Behind the contact carrier of a CHAdeMO plug, something must keep the contacts from being pushed back (60 N in mating) and hold liquid resin round their crimps while it sets, nose down.

z runs back from the plug's shoulder, y toward the latch. The carrier's back is at z 6.3, 74.8 across. The housing's bulkhead starts at z 9.2 at x 0 and, because of its draft, at z 8.8 at both flanks, with an opening 70.2 across and a notch 6.2 wide down to y -37.4, which must stop your piece from turning.

Two power contacts at (±20, 0): collar 14, crimp barrel 9 across to z 23.3, core 8.5. Eight signal contacts in two diamonds centred at (0, ±12), 4.25 from centre: body 4, barrel 3, core 2.35. The cores are threaded through first and crimped beyond. Resin comes up to z 27. A latch plate 4 thick moves at x 0, above y 25. Outdoors, 500 V, 3,000 a year.

One moulding in PBT-GF30 V0 can be both stop and cup.

The stop is a disc 2.5 thick and 74.8 across. It overlaps the bulkhead's opening by 2.3 nearly all round, so the contacts' thrust passes into the housing. Its holes let barrels and cores through but not the contacts: 9.2 against the 14 collars, 3.2 against the 4 mm bodies. A key 6 wide at the bottom stands 2.5 behind the disc and sits in the bulkhead's notch with 0.1 of play a side.

The cup is an oval wall, 58 x 44, round all ten crimp barrels. It fits through the bulkhead and ends at z 28, 1 mm above the resin, which covers the longest barrels by 3.7. The wall thins from 1.8 to 1.1, as draft on both faces lets it leave the mould.

At the top a slot nearly 6 wide, from y 24 outward, clears the latch plate by about 0.9 a side. The cup stops at y 22, below it.

The part in build123d (millimetres):

```python
"""CHAdeMO retainer."""

import math
from build123d import *

SIDES = (-1, 1)
DRAFT = 1
NOSE_BACK = 6.3
RETAINER_BACK = 8.8
POWER_BARREL, EARTH_BARREL, SIGNAL_BARREL = (9, 6.8, 17), (6.2, 4.5, 12), (3, 1.4, 8)  # outside, bore, length, for AWG4, 10 and 0.75 mm2
CUP_TOP = 28
CUP_WALL = 1.8
CORE_D = {POWER_BARREL: 8.5, EARTH_BARREL: 6.55, SIGNAL_BARREL: 2.35}
KEY_W, KEY_R = 6, 37  # width, and reach from the axis, of the key that keeps the retainer from turning in the housing
CHADEMO_OUT = 69.8
CHADEMO_POWER = [(side * 20, 0) for side in SIDES]
CHADEMO_CLUSTERS = [(0, side * 12) for side in SIDES]
CHADEMO_SIGNALS = [(x, y + dy) for _, y in CHADEMO_CLUSTERS[::-1] for x, dy in ((0, 4.25), (4.25, 0), (-4.25, 0), (0, -4.25))]  # pins 1 to 4 and 7 to 10


def pegs(d, start, end, places=((0, 0),), plane=Plane.XY, mode=Mode.ADD):
    """Cylinders square to a plane, from one height over it to another."""
    with Locations(*[plane.location * Pos(x, y, (start + end) / 2) for x, y in places]):
        Cylinder(d / 2, abs(end - start), mode=mode)


def holes(d, start, end, places=((0, 0),), plane=Plane.XY):
    pegs(d, start, end, places, plane, Mode.SUBTRACT)


def figure(points, plane=Plane.XY):
    """A closed outline; a third number rounds its corner."""
    with BuildSketch(plane) as outline:
        corners = [p[:2] for p in points]
        area = sum(a[0] * b[1] - b[0] * a[1] for a, b in zip(corners, corners[1:] + corners[:1]))
        Polygon(*(corners if area > 0 else corners[::-1]), align=None)
        for radius in sorted({p[2] for p in points if len(p) == 3}):
            fillet([min(outline.vertices(), key=lambda v: math.dist((v.X, v.Y), p[:2])) for p in points if p[2:] == (radius,)], radius)
    return outline.sketch


def lean(length, angle=DRAFT):
    """What draft takes off a diameter over a length."""
    return 2 * length * math.tan(math.radians(angle))


def chademo_cup(grow, z):
    with BuildSketch(Plane.XY.offset(z)) as outline:
        SlotOverall(58 + 2 * grow, 44 + 2 * grow)
    return outline.sketch


def cup_room(outline, top, mode=Mode.ADD):
    loft([outline(-CUP_WALL, RETAINER_BACK), outline(lean(top - RETAINER_BACK, DRAFT) / 2 - CUP_WALL, top)], ruled=True, mode=mode)


def crimp_cup(outline, barrels):
    """A wall on a retainer's back round all crimp barrels. The cores pass its holes first, and are crimped in the open beyond them."""
    loft([outline(0, RETAINER_BACK), outline(-lean(CUP_TOP - RETAINER_BACK, DRAFT) / 2, CUP_TOP)], ruled=True)
    cup_room(outline, CUP_TOP, Mode.SUBTRACT)
    for places, sizes in barrels:
        holes(max(sizes[0] + 0.2, CORE_D[sizes] + 0.35), NOSE_BACK, RETAINER_BACK, places)


CHADEMO_BARRELS = ((CHADEMO_POWER, POWER_BARREL), (CHADEMO_SIGNALS, SIGNAL_BARREL))


def key_outline(z):
    return figure([(-KEY_W / 2, -KEY_R), (KEY_W / 2, -KEY_R), (KEY_W / 2, 3.6 - KEY_R), (-KEY_W / 2, 3.6 - KEY_R)], Plane.XY.offset(z))


def catch_slot():
    with BuildPart() as slot:
        extrude(figure([(-2.4, -28, 1), (2.4, -28, 1), (2.9, RETAINER_BACK), (-2.9, RETAINER_BACK)], Plane.XZ.offset(-24)), -16)
    return slot.part


with BuildPart() as retainer:
    pegs(CHADEMO_OUT + 5, NOSE_BACK, RETAINER_BACK)
    extrude(key_outline(RETAINER_BACK), 2.5, taper=DRAFT)
    crimp_cup(chademo_cup, CHADEMO_BARRELS)
    add(catch_slot(), mode=Mode.SUBTRACT)

result = retainer.part
```
